The turret of a 45 kg robot swings on the base and carries the arm; heights are from the base's foot, other distances from the vertical swing axis. Two reducers (pilot 290 mm, case 347 mm, eight M16 on 318 mm) bolt on, one from below at height 340 mm, one on a level axis at height 660 mm, seated 144 mm toward the arm; their motors (spigot 114.3 mm, four M12 on 200 mm) stand 175 mm behind and above those axes, seated at height 408 mm and 76 mm toward the arm, with 285 and 75 mm gears between, and each axis also needs seats for a 100 × 10 mm bearing and a 90 × 10 mm seal round a 70 mm cable tube. A cable bracket stands on the deck at height 408 mm, on two M6 70 mm from the axis away from the arm, one level with the axis and one 34 mm forward. Each gear room takes an M6 grease nipple, and a 6 mm pointer drops through the skirt onto the base's zero mark, at radius 200 mm and 60° from straight ahead, away from the arm. It bears 4,900 N m of shoulder torque, a 95 kN stop blow from a finger at radius 176 to 220 mm, height 281 to 302 mm, and 170 kN from buffers 204 to 249 mm below the shoulder axis, 178 to 278 mm toward the arm; 600 a year, in coolant mist.

Two gear rooms at right angles, two motor seats and two stops belong in one stiff body. At 600 a year that is a sand casting, and the stop blows call for ductile iron.

A drum holds the swing reducer, and an upright 76 mm thick holds the shoulder's. Each reducer's pilot, bearing and seal seats lie on one axis and are milled in one set-up. Two ribs behind the upright carry its bending into the drum. A pocket on the arm's side lightens it to a 20 mm web, or 34 mm between the ribs, where the upright's back is 14 mm thicker.

The swing stop is a dog under the skirt, 36 mm deep along the blow and 26 mm wide. The finger meets it 10.5 mm from its root: 95,000 × 10.5/(26 × 36²/6) = 178 MPa. The shoulder stop is a 70 mm square horn, pushed 60 mm from its root: 170,000 × 60/(70³/6) = 178 MPa. Both stay well under the iron's yield of about 290 MPa in thick sections. The pocket leaves a rib behind the horn.

These sums leave out the notch at each root: in a sharp inner corner there, a blow would start a crack. So the horn's flanks have a fillet of 8 mm, which stays clear of the buffers 10 mm from the root, and the dog's one of 3 mm, all that the finger leaves room for. They hold the peak to about twice the sums, 2 × 178 = 356 MPa: past yield, but only in a thin skin, where ductile iron gives a little under a rare blow and doesn't crack. One sharp corner is left, under the horn, where it runs out over the drum's edge; a blow bends the ends of that corner too, so it needs a fillet of 8 mm before the pattern is made. The rib behind the horn is 90 mm wide, so that it stands out (90 − 70)/2 = 10 mm beside each flank; one of 76 mm would leave 3 mm, too little for the 8 mm fillet to land on.

CAD program (CadQuery, mm):

```python
"""Turret."""

import math
import cadquery as cq


def polar(r, angle):
    return r * math.cos(math.radians(angle)), r * math.sin(math.radians(angle))


def bolt_circle(d, count, start=0):
    return [polar(d / 2, start + 360 * k / count) for k in range(count)]


def both_sides(half):
    """An outline that is symmetric about its first axis."""
    return [*half, *[(p[0], -p[1], *p[2:]) for p in reversed(half) if p[1]]]


def top(z, angle=0):
    return cq.Plane((0, 0, z), (*polar(1, angle), 0), (0, 0, 1))


def far(y):
    """A face that looks along +Y; its first axis is Z, its second X."""
    return cq.Plane((0, y, 0), (0, 0, 1), (0, 1, 0))


def rim(r, angle, z):
    """A face that looks outward from the z axis; its first axis is Z."""
    return cq.Plane((*polar(r, angle), z), (0, 0, 1), (*polar(1, angle), 0))


def shifted(plane, at, way=1):
    """A plane moved to a local point; way -1 makes it look back."""
    return cq.Plane(plane.toWorldCoords(at), plane.xDir, plane.zDir * way)


SHOULDER_HEIGHT = 660
LEAD = 0.5  # lead-in chamfer
EASY = 0.02
PITCH = {6: 1, 12: 1.75, 16: 2}
TAP_DRILL = {6: 5, 12: 10.2, 16: 14}
DRILL_POINT, JIG_POINT = 140, 118  # carbide drills; those of the drill press
MOTOR_SPIGOT, MOTOR_STEP, MOTOR_CIRCLE, MOTOR_SCREW = 114.3, 5, 200, 12
# the swing axis (J1); the shoulder's (J2) gear room and seats are the same
OFFSET, TEETH, POCKET, WELL, FLOOR, SEAT = 175, (31, 55), 290, 82, 28, 68
SEAL, BEARING, MOUTH, CASE, CASE_BOLTS = (70, 90, 10), (80, 100, 10), 80, 347, (318, 8, 16)
SKIRT_D, SKIRT_LOW, SKIRT_TOP, DRUM_D, DRUM_TOP, DECK = 434, 305, 322, 368, 392, 408
WALL_NEAR, WALL_REAR, WALL_FAR, WALL_R, PAD = 76, 92, 168, 184, 184
GROOVE = (123, 150, 168)  # in the upright's edges: from y, to y, half width at its floor
RIBS, RIB_FOOT, RIB_TIP = ((-80, -58), (78, 118)), -95, (25, 730)
DRUM_PAD_ANGLE, DRUM_PAD_WIDTH, DRUM_PAD_PROUD = -57, 66, 7
J1_SEAT = cq.Plane((0, 0, DECK), (-1, 0, 0), (0, 0, -1))
J2_SEAT = cq.Plane((0, WALL_NEAR, SHOULDER_HEIGHT), (0, 0, 1), (0, 1, 0))
STOP_DRAFT = 1
STOP_ANGLE = 108
DOG_R, DOG_SIZE, DOG_HEIGHT, DOG_FILLET = 191, (26, 36), 18, 3  # the fillet is at the root
HORN_INNER, HORN_SIZE, HORN_LENGTH, HORN_ROUND, HORN_FILLET = 200, 70, 114, 4, 8
HORN_ROOT = cq.Plane((0, WALL_FAR, SHOULDER_HEIGHT), (0, 0, -1), (0, 1, 0))
CASE_ROOM = CASE + 4


def outline(points, plane):
    """A closed outline through (x, y) or (x, y, corner radius), on a plane."""
    face = cq.Face.makeFromWires(cq.Wire.makePolygon([cq.Vector(p[0], p[1], 0) for p in points], close=True))
    for x, y, *radius in points:
        if radius:
            face = face.fillet2D(radius[0], [min(face.Vertices(), key=lambda v: math.hypot(v.X - x, v.Y - y))])
    return face.outerWire().moved(plane.location)


def oblong(width, height, radius, at=(0, 0)):
    return [(at[0] + i * width / 2, at[1] + j * height / 2, radius) for i, j in ((-1, -1), (1, -1), (1, 1), (-1, 1))]


def turned(profile, place):
    """Revolves a profile of (radius, z) about the z axis of a place."""
    plane = cq.Plane(place.origin, place.xDir, place.yDir * -1)
    return cq.Workplane(plane).add(outline(profile, plane)).toPending().revolve(360, (0, 0, 0), (0, 1, 0))


def prism(points, plane, height, draft=0):
    """Extrudes an outline from a plane; with draft it narrows as it goes."""
    return cq.Workplane(plane).add(outline(points, plane)).toPending().extrude(height, taper=draft)


def loft(*wires):
    return cq.Workplane(obj=cq.Solid.makeLoft(list(wires), True))


def cast_stop(body, size, corner, at, plane, height, root):
    """A drafted stop on a flat face of the casting, with a fillet round its root."""
    inset = height * math.tan(math.radians(STOP_DRAFT))
    stop = loft(outline(oblong(*size, corner, (at, 0)), plane),
                outline(oblong(size[0] - 2 * inset, size[1] - 2 * inset, corner - inset, (at, 0)), shifted(plane, (0, 0, height))))
    middle = plane.toWorldCoords((at, 0, 0))

    def at_root(edge):
        way = edge.Center() - middle
        return abs(way.dot(plane.zDir)) < 0.01 and way.Length < math.hypot(*size) / 2

    return body.union(stop).edges().filter(at_root).fillet(root)


def upright_wall(section):
    """The wall under the upright's head, with the horn of the J2 stop. The horn's root is rounded here, before the drum takes in its lower edge."""
    wall = prism(section, top(SKIRT_LOW), SHOULDER_HEIGHT - SKIRT_LOW)
    return cast_stop(wall, (HORN_SIZE, HORN_SIZE), HORN_ROUND, HORN_INNER + HORN_SIZE / 2, HORN_ROOT, HORN_LENGTH, HORN_FILLET)


def turret_skin():
    low, crown = SKIRT_LOW, SHOULDER_HEIGHT + OFFSET
    skin = turned([(0, low), (SKIRT_D / 2, low), (SKIRT_D / 2 - 0.6, SKIRT_TOP, 4), (DRUM_D / 2 + 1, SKIRT_TOP, 5), (DRUM_D / 2 - 1, DRUM_TOP, 5), (0, DRUM_TOP)], top(0))
    # the dog of the J1 stop
    skin = cast_stop(skin, DOG_SIZE, 4, -DOG_R, shifted(top(low, STOP_ANGLE), (0, 0, 0), -1), DOG_HEIGHT, DOG_FILLET)
    skin = skin.union(prism(oblong(4 * DRUM_PAD_PROUD, DRUM_PAD_WIDTH, 4, (DRUM_D / 2 - DRUM_PAD_PROUD, 0)),
                            top(SKIRT_TOP - 1, DRUM_PAD_ANGLE), DRUM_TOP - SKIRT_TOP - 5, 1.2))
    # the upright: a round head on a wall with a groove in each edge
    half = [(140, WALL_REAR), (WALL_R, 104, 7), (WALL_R, GROOVE[0] + 6), (WALL_R - 4, WALL_FAR, 4)]
    skin = skin.union(upright_wall([*half, *[(-x, *rest) for x, *rest in half[::-1]]]))
    middle = top(SHOULDER_HEIGHT)
    head = cq.Workplane(middle).add(outline([(0, WALL_REAR), *half, (0, WALL_FAR)], middle)).toPending().revolve(180, (0, 0, 0), (0, -1, 0))
    skin = skin.union(head)
    groove = cq.Workplane("XY").box(30, GROOVE[1] - GROOVE[0], 224).edges("|X").fillet(9)
    for side in (1, -1):
        skin = skin.cut(groove.translate((side * (GROOVE[2] + 15), (GROOVE[0] + GROOVE[1]) / 2, 458)))
    skin = skin.cut(turned([(SKIRT_D / 2 + 1, low - 1), (SKIRT_D / 2 + 60, low - 1), (SKIRT_D / 2 + 60, SKIRT_LOW + 60), (SKIRT_D / 2 + 1, SKIRT_LOW + 2)], top(0)))
    skin = skin.union(prism([(-78, DRUM_TOP - 4), (116, DRUM_TOP - 4), (116, crown - PAD / 2 + 3, 5), (-78, crown - PAD / 2 + 3)],
                            cq.Plane((0, WALL_REAR + 2, 0), (1, 0, 0), (0, -1, 0)), WALL_REAR - WALL_NEAR))
    pad = cq.Workplane("XY").box(PAD, WALL_REAR + 14 - WALL_NEAR, PAD).edges("|Y").fillet(14)
    skin = skin.union(pad.translate((0, (WALL_REAR + 14 + WALL_NEAR) / 2, crown)))
    skin = skin.union(turned([(0, WALL_REAR), (62, WALL_REAR), (54, WALL_NEAR + SEAT, 5), (0, WALL_NEAR + SEAT)],
                             cq.Plane((0, 0, crown), (1, 0, 0), (0, 1, 0))))
    for left, right in RIBS:
        skin = skin.union(loft(
            outline([(left - 1, RIB_FOOT, 5), (right + 1, RIB_FOOT, 5), (right + 1, WALL_REAR + 4), (left - 1, WALL_REAR + 4)], top(DRUM_TOP - 2)),
            outline([(left, RIB_TIP[0], 5), (right, RIB_TIP[0], 5), (right, WALL_REAR + 4), (left, WALL_REAR + 4)], top(RIB_TIP[1]))))
        skin = skin.union(loft(*[
            outline([(left - out, RIB_FOOT - out + lean, 5 + out), (right + out, RIB_FOOT - out + lean, 5 + out), (right + out, WALL_REAR + 3), (left - out, WALL_REAR + 3)], top(z))
            for out, lean, z in ((8, 0, DRUM_TOP - 1), (0, 4, DRUM_TOP + 7))]))  # the blend at the rib's foot
    # the deck between the ribs, and the seat of the base motor over its pinion's bulge
    skin = skin.union(prism([(-72, -90, 6), (-30, -112, 20), (60, -112, 20), (92, -84, 6), (92, 86, 6), (-72, 86, 6)], top(DRUM_TOP - 2), DECK + 2 - DRUM_TOP, 3))
    skin = skin.union(prism(both_sides([(-OFFSET - PAD / 2, 2 - PAD / 2, 14), (PAD / 2 - 2 - OFFSET, 2 - PAD / 2, 41)]), top(DECK - 19), 19, 1.5))
    return skin.union(turned([(0, low), (63, low), (61, DRUM_TOP), (0, DRUM_TOP)], shifted(top(0), (-OFFSET, 0, 0))))


def drill(body, face, at, d, depth, kind="tapped"):
    """Cuts a pattern of holes: tapped, plain or through. Threads are drawn at their major diameter; blind holes end in the drill's point."""
    r, low = d / 2, -depth
    if kind == "through":
        end = [(r, low - 0.5), (0, low - 0.5)]
    elif kind == "plain":
        end = [(r, low), (0, low - r / math.tan(math.radians(JIG_POINT / 2)))]
    else:
        core, past = TAP_DRILL[d] / 2, 2 * PITCH[d]
        end = [(r, low), (core, low), (core, low - past), (0, low - past - core / math.tan(math.radians(DRILL_POINT / 2)))]
    cutter = turned([(0, 0.5), (r, 0.5), *end], top(0)).val()
    return body.cut(cq.Compound.makeCompound([cutter.moved(face.location * cq.Location((x, y, 0))) for x, y in at]))


def gear_room(body, place):
    """Cuts the seats of seal, bearing, reducer and motor, and the room for both gears."""
    bearing_start = FLOOR - BEARING[2]
    seal_start = bearing_start - SEAL[2] - 1
    well_floor = TEETH[1] + 5
    profile = [(0, -1), (MOUTH / 2, -1), (MOUTH / 2, seal_start)]
    for d, floor, mouth in ((SEAL[1], seal_start, bearing_start), (BEARING[1] + EASY, bearing_start, FLOOR), (POCKET, FLOOR, SEAT)):
        profile += [(d / 2, floor), (d / 2, mouth - LEAD), (d / 2 + LEAD, mouth)]
    profile += [(CASE_ROOM / 2, SEAT), (CASE_ROOM / 2, SEAT + 50), (0, SEAT + 50)]
    body = body.cut(turned(profile, place))

    body = body.cut(turned([(0, 0), (MOTOR_SPIGOT / 2 + LEAD, 0), (MOTOR_SPIGOT / 2, LEAD), (MOTOR_SPIGOT / 2, MOTOR_STEP + 1),
                            (WELL / 2, MOTOR_STEP + 1), (WELL / 2, well_floor), (0, well_floor)], shifted(place, (OFFSET, 0, 0))))
    return drill(body, shifted(place, (OFFSET, 0, 0), -1), bolt_circle(MOTOR_CIRCLE, 4, 45), MOTOR_SCREW, MOTOR_SCREW + 7)


def turret_pocket(out=1):  # lightens the upright from the arm's side
    pocket = prism(both_sides([(DRUM_TOP + 8, -150, 12), (545, -150, 10), (468, -60, 60)]), far(WALL_REAR + 20), WALL_FAR - WALL_REAR - 20 + out)
    rib = cq.Workplane("XY", origin=(0, WALL_FAR, DRUM_TOP)).rect(HORN_SIZE + 20, 2 * WALL_FAR).extrude(SHOULDER_HEIGHT - DRUM_TOP)
    return pocket.cut(rib)  # leaves a rib behind the horn and its fillet


turret = turret_skin()
for part in turret_pocket().solids().vals():
    turret = turret.cut(part)
for seat in (J1_SEAT, J2_SEAT):
    turret = gear_room(turret, seat)

# the reducers' case bolts
circle, count, bolt = CASE_BOLTS
case_taps = bolt_circle(circle, count, 180 / count)
j1_blind = [p for p in case_taps if p[0] > 100 or p[1] > 100]
j1_open = [p for p in case_taps if p not in j1_blind]
turret = drill(turret, shifted(J1_SEAT, (0, 0, SEAT)), j1_blind, bolt, 1.5 * bolt + 6)
turret = drill(turret, shifted(J1_SEAT, (0, 0, SEAT)), j1_open, bolt, DRUM_TOP - DECK + SEAT, "through")
turret = drill(turret, shifted(J2_SEAT, (0, 0, SEAT)), case_taps, bolt, 1.5 * bolt + 6)

# bracket taps and grease nipples
turret = drill(turret, top(DECK), [(0, -70), (34, -70)], 6, 11)
turret = drill(turret, top(DECK), [(50, 45)], 6, FLOOR, "through")
turret = drill(turret, far(WALL_NEAR + SEAT), [(SHOULDER_HEIGHT + 206, 0)], 6, 8, "through")

# zero marks
turret = drill(turret, top(SKIRT_TOP), [polar(200, -60)], 6, SKIRT_TOP - SKIRT_LOW, "through")  # a pointer drops through it onto the base's mark
turret = drill(turret, rim(WALL_R - 3, 0, SHOULDER_HEIGHT), [(0, 10 - WALL_FAR)], 3, 2, "plain")

result = turret
```
